Staff must tell one driverless vehicle from another from behind, so each carries its fleet number on a flat panel at the rear of its rack. The panel offers four M4 threads at the corners of a rectangle 124 mm wide and 122 mm high. From the middle of that rectangle there is free room for 92 mm to each side, 80 mm down and 80 mm up, where other screw heads begin. The figures should be about 100 mm high. Dealers apply or change the number on site. The plate carries no load but gets brushed by boxes; one goes on each of 100 vehicles a year.

A separate, removable plate lets a dealer renumber a vehicle without touching the panel behind it. I cut it by laser from 2 mm aluminium 5052, which stays flat between its screws and doesn't rust where boxes scratch it. A white powder coat gives dark figures their contrast.

The size comes from the threads: 8 mm of sheet beyond each hole centre makes 140 × 138 mm. That reaches 70 mm sideways and 69 mm up and down, clear of the neighbouring heads. Between the screws' own 7.6 mm heads about 114 mm of height stays free, enough for 100 mm figures.

The holes are 4.5 mm, for M4 with some play. The corners have a 5 mm radius, so that they don't catch sleeves or cartons.

CAD program (CadQuery, mm):

```python
"""Number plate."""

import cadquery as cq

CLEARANCE = {3: 3.4, 4: 4.5, 5: 5.5, 6: 6.6, 8: 9, 10: 11, 12: 13.5}  # ISO 273
SHEET = 2
NUMBER_PLATE = (140, 138)
NUMBER_HOLES = (124, 122)

result = (
    cq.Workplane("XY")
    .box(*NUMBER_PLATE, SHEET, centered=(True, True, False))
    .edges("|Z")
    .fillet(5)
    .faces(">Z")
    .workplane(origin=(0, 0, SHEET))
    .rarray(*NUMBER_HOLES, 2, 2)
    .hole(CLEARANCE[4])
)
```
